On the back of a robot's mast a small laser scans a level plane. Rental carts and shelves will hit it, so it needs armour that also holds it to the mast. Datum: the laser's axis and the armour's lower rim, y rearward, mm.

- Laser and base come in from below. The base has a spigot of 90.8, 10 high, with M3 threads at z 5, 50 degrees either side of straight back.
- The laser's body fills a 75 mm circle up to z 58. Its window goes on to z 88, and the scan lies at about z 73.
- At least 220 degrees of that plane must be free, centred on the rear.
- Mast bracket: a flat upright face at y −49.5, with M4 screws from the front at x 0, z 17.5 and 33.5.
- Blows of 300 N, level, at the top.
- 300 a year; dry, often wiped.

Base and laser are round, so the guard is a cup turned from 6061: 100 outside, 91 inside, 94.5 high, with a 4.5 mm top over the laser's window.

A milled window runs from z 56 to 82, round the scan. Its rounded front end reaches y −30 and leaves one pillar in front. That keeps about 252 degrees free, against the 220 asked.

The pillar is then the weakest section. A side blow of 300 N at the top passes about 52 mm from its twisting axis and twists it with 15.5 N m. That is 27 MPa of shear, low for this alloy. Thin posts at the sides would have blocked the view.

A narrow flat milled at y −49.5 seats on the bracket. The wall there is still 4 mm, enough for two M4 threads. The two M3 holes for the base are countersunk, so nothing catches a cloth.

The model, in CadQuery:

```python
"""Rear laser guard."""

import cadquery as cq

CLEAR = {2: 2.4, 3: 3.4, 4: 4.5, 5: 5.5, 6: 6.6}  # clearance holes by thread
SPOT = {"ISO4762": {2: (3.8, 2, 1.5), 3: (5.5, 3, 2.5), 4: (7, 4, 3), 5: (8.5, 5, 4), 6: (10, 6, 5)},  # screw heads: diameter, height, key
        "ISO7380": {3: (5.7, 1.65, 2), 4: (7.6, 2.2, 2.5), 5: (9.5, 2.75, 3), 6: (10.5, 3.3, 4)},
        "ISO10642": {3: (6.72, 1.86, 2), 4: (8.96, 2.48, 2.5), 5: (11.2, 3.1, 3)}}
GUARD_D, GUARD_BORE, GUARD_L, GUARD_END, GUARD_SCREW_Z = 100, 91, 94.5, 4.5, 5
REAR_Z = 626.5
REAR_WINDOW = (56, 82)
REAR_WINDOW_FRONT = 30
REAR_FLAT = 49.5
REAR_SCREW_ZS = (644, 660)


def countersink(y, thread, depth):
    """A clearance hole with the cone of ISO 10642, from y toward -y."""
    head = SPOT["ISO10642"][thread][0] / 2
    clear = CLEAR[thread] / 2
    return (
        cq.Workplane("XY")
        .polyline([(0, y + 0.5), (head + 0.5, y + 0.5), (clear, y - head + clear), (clear, y - depth), (0, y - depth)])
        .close()
        .revolve(360, (0, 0, 0), (0, 1, 0))
    )


GUARD_WAYS = (50, -50)  # the screws between a guard and its base, toward the rear


def make_guard_cup():
    """The guard before its window, its flat and the bracket's threads are cut."""
    r, bore = GUARD_D / 2, GUARD_BORE / 2
    cup = (
        cq.Workplane("XZ")
        .polyline([(bore + 0.5, 0), (r, 0), (r, GUARD_L - 0.8), (r - 0.8, GUARD_L), (0, GUARD_L),
                   (0, GUARD_L - GUARD_END), (bore, GUARD_L - GUARD_END), (bore, 0.5)])
        .close()
        .revolve(360, (0, 0, 0), (0, 1, 0))
    )
    screw = countersink(r, 3, 6).translate((0, 0, GUARD_SCREW_Z))
    for way in GUARD_WAYS:
        cup = cup.cut(screw.rotate((0, 0, 0), (0, 0, 1), way))
    return cup


def rear_window():
    low, high = REAR_WINDOW
    r = (high - low) / 2
    return (
        cq.Workplane("YZ", origin=(-60, 0, 0))
        .moveTo(60, low)
        .lineTo(r - REAR_WINDOW_FRONT, low)
        .threePointArc((-REAR_WINDOW_FRONT, low + r), (r - REAR_WINDOW_FRONT, high))
        .lineTo(60, high)
        .close()
        .extrude(120)
    )


def make_rear_guard():
    flat = (
        cq.Workplane("XY", origin=(0, -60, 0))
        .box(40, 60 - REAR_FLAT, GUARD_L, centered=(True, False, False))
    )
    threads = (
        cq.Workplane("XZ", origin=(0, -REAR_FLAT, 0))
        .pushPoints([(0, z - REAR_Z) for z in REAR_SCREW_ZS])
        .circle(4 / 2)
        .extrude(-6)
    )
    return make_guard_cup().cut(rear_window()).cut(flat).cut(threads)


result = make_rear_guard()
```
